Between a motor and a ball screw, a floating piece passes on 0.66 N m at up to 300 rpm, and less at up to 1,875 rpm, while the shafts lie up to 0.3 mm out of line. The two hubs are 25 mm across and face each other 15.3 mm apart. Each has a tenon 6 mm wide and 5.5 mm high, tapered over the last 1.4 mm to its tip and cut through in the middle by a 9 mm recess, 5 mm deep, that clears the screw described next. The two tenons stand at right angles. A shoulder screw keeps the piece on the screw's hub: measured from that hub's face, its 4 mm shoulder ends at 8.5 mm and its 7 mm head at 11.5 mm. The motor is pushed in blind, no thrust may reach it, and a dry brake nearby rules out grease. 500 a year.

It has to slide on metal without grease, so I use acetal, turned from rod, with a slot milled across each face at right angles to the other.

The length is 14 mm. With 0.1 mm of play either way at the screw's hub, that leaves 1.2 mm free at the motor's, which takes up length errors before they become thrust. The slots are 6.05 mm wide for little backlash and 5.7 deep, so the tenons don't touch bottom. Their mouths open at 30 degrees over 1 mm to catch a tenon that arrives off centre.

The 2.6 mm web between the slots is held under the screw's head. Its 5 mm bore lets the piece float 0.5 mm either way round the 4 mm shoulder, and 8.5 mm recesses clear the head. At the motor's hub the flanks carry about 2.6 MPa.

The model, in OpenSCAD:

```openscad
// Coupling spacer. z = 0 is its face toward the screw's hub, 0.1 mm clear of that hub's face; z points to the motor.

$fn = 96;

COUPLING_D = 25;
DISC_L = 14;
DISC_SLOT_W = 6.05;
DISC_SLOT_H = 5.7;
SLOT_LEAD_IN = 1;
COUPLING_LEAD_ANGLE = 30;
DISC_BORE = 5;
DISC_RECESS_D = 8.5;
DISC_CHAMFER = 0.3;
eps = 0.01;

// How much a lead-in of this length takes off one side.
function lead_in(length, angle) = length * tan(angle);

flank = DISC_SLOT_W / 2;
mouth = flank + lead_in(SLOT_LEAD_IN, COUPLING_LEAD_ANGLE);

module half_section() {
    outside = [
        [COUPLING_D / 2 - DISC_CHAMFER, 0],
        [COUPLING_D / 2, DISC_CHAMFER],
        [COUPLING_D / 2, DISC_L - DISC_CHAMFER],
        [COUPLING_D / 2 - DISC_CHAMFER, DISC_L]
    ];
    inside = [
        [DISC_RECESS_D / 2, DISC_L],
        [DISC_RECESS_D / 2, DISC_L - DISC_SLOT_H],
        [DISC_BORE / 2, DISC_L - DISC_SLOT_H],
        [DISC_BORE / 2, DISC_SLOT_H],
        [DISC_RECESS_D / 2, DISC_SLOT_H],
        [DISC_RECESS_D / 2, 0]
    ];
    polygon(concat(outside, inside));
}

// Slot along x, open at z = 0, with a lead-in at its mouth.
module slot() {
    rotate([90, 0, 90])
        linear_extrude(2 * COUPLING_D, center = true)
            polygon([
                [-mouth, -eps], [mouth, -eps], [mouth, 0],
                [flank, SLOT_LEAD_IN], [flank, DISC_SLOT_H],
                [-flank, DISC_SLOT_H], [-flank, SLOT_LEAD_IN], [-mouth, 0]
            ]);
}

difference() {
    rotate_extrude() half_section();
    slot();
    translate([0, 0, DISC_L]) rotate([180, 0, 90]) slot();
}
```
